A gripper finger that picks up laundry and toys needs a gripping surface on its blade. Datum: the finger's pivot; z up, y to the rear, mm.

- The blade's face is flat, y ±19.3, from z −5.5 down to −48.4. A slot for the finger's lever, y ±7, cuts into it from the top down to z −8.6. Its upper front corner is cut off from (−12, −6) to (−19.3, −12). The blade is 3.2 thick and ends in a full round.
- Above it a flat prong continues the face, y −12 to −7, up to z 45.5.
- A force-sensing film, 0.4 thick and 15.2 wide, is stuck on the lower blade and must feel the grip through this part.
- The pad is pressed on the work with 25 N and must hold 16 N along its face on dry cotton.
- There is 1.5 between the blade and the gripping plane.
- The tip scrapes along floors to get under cloth.
- Dry rooms with lint. 150 are needed each year.

Holding 16 N with 25 N of pressure takes a friction of 0.64. Soft gum rubber of about 40 Shore A should give 0.8 on dry cotton, still to be tested, and yields enough to pass the pressure to the film. Dust or a slippery load lowers that, so the pad needs wiping.

The part is one flat outline cut from 1.5 mm sheet, which fills the space up to the gripping plane. It needs no mould. It covers the whole blade, spans the lever's slot unbacked over the top 3.1 mm, and runs on up the prong as a 5 mm strip, so there is no joint between the two.

On a plain blade the film would leave only 1.1 mm of that space, and the glued pad would stand 0.4 mm proud of the gripping plane there. The blade's designer is therefore asked for a pocket 0.4 mm deep in its face: 15.4 mm wide from z −48.4 up to −20, then 7.8 mm wide up to −13.5 for the film's tail. It leaves 2.8 mm of the blade's thickness. The pad is drawn for that pocket, with a flat back: the film lies flush and the sheet keeps its full 1.5 mm over it.

A glued edge at the tip would catch on the floor and peel. The sheet therefore continues round the blade's end in a half circle, 1.6 mm radius inside and 3.1 mm outside, bent round it and held by the adhesive. Its free edge then lies behind the tip, away from the work. Adhesive holds the pad over the film and the blade.

The part in FreeCAD (millimetres):

```python
"""Right pad. Rubber sheet that runs up the prong and wraps round the blade's tip."""

import FreeCAD as App
import Part
from FreeCAD import Vector

CHEEK_Y = (7, 12)
PAD_X = -8.7
PAD_T = 1.5
BLADE_T = 3.2
PAD_Y, PAD_TOP, SHOULDER_Z, TIP_Z, PRONG_Z = 19.3, -5.5, -12, -48.4, 45.5


def corner(shape, y, z):
    """The edges along x at (y, z)."""
    return [e for e in shape.Edges
            if all(abs(v.Y - y) < 1e-4 and abs(v.Z - z) < 1e-4 for v in e.Vertexes)]


BLADE_X = PAD_X + PAD_T

# The pad, seen along x
outline = [
    (-PAD_Y, TIP_Z),
    (PAD_Y, TIP_Z),
    (PAD_Y, PAD_TOP),
    (-CHEEK_Y[0], PAD_TOP),
    (-CHEEK_Y[0], PRONG_Z),
    (-CHEEK_Y[1], PRONG_Z),
    (-CHEEK_Y[1], PAD_TOP - 0.5),
    (-PAD_Y, SHOULDER_Z),
]
points = [Vector(PAD_X, y, z) for y, z in outline]
pad = Part.Face(Part.makePolygon(points + points[:1])).extrude(Vector(PAD_T, 0, 0))
pad = pad.makeFillet(5, corner(pad, -PAD_Y, SHOULDER_Z))
pad = pad.makeFillet(1.5, corner(pad, PAD_Y, PAD_TOP))

# The wrap round the blade's tip
tip_x = BLADE_X + BLADE_T / 2
r_in = BLADE_T / 2
r_out = r_in + PAD_T


def tip_point(dx, dz):
    return Vector(tip_x + dx, -PAD_Y, TIP_Z + dz)


wrap_wire = Part.Wire([
    Part.Arc(tip_point(-r_out, 0), tip_point(0, -r_out), tip_point(r_out, 0)).toShape(),
    Part.LineSegment(tip_point(r_out, 0), tip_point(r_in, 0)).toShape(),
    Part.Arc(tip_point(r_in, 0), tip_point(0, -r_in), tip_point(-r_in, 0)).toShape(),
    Part.LineSegment(tip_point(-r_in, 0), tip_point(-r_out, 0)).toShape(),
])
wrap = Part.Face(wrap_wire).extrude(Vector(0, 2 * PAD_Y, 0))

result = pad.fuse(wrap).removeSplitter()
Part.show(result)
```
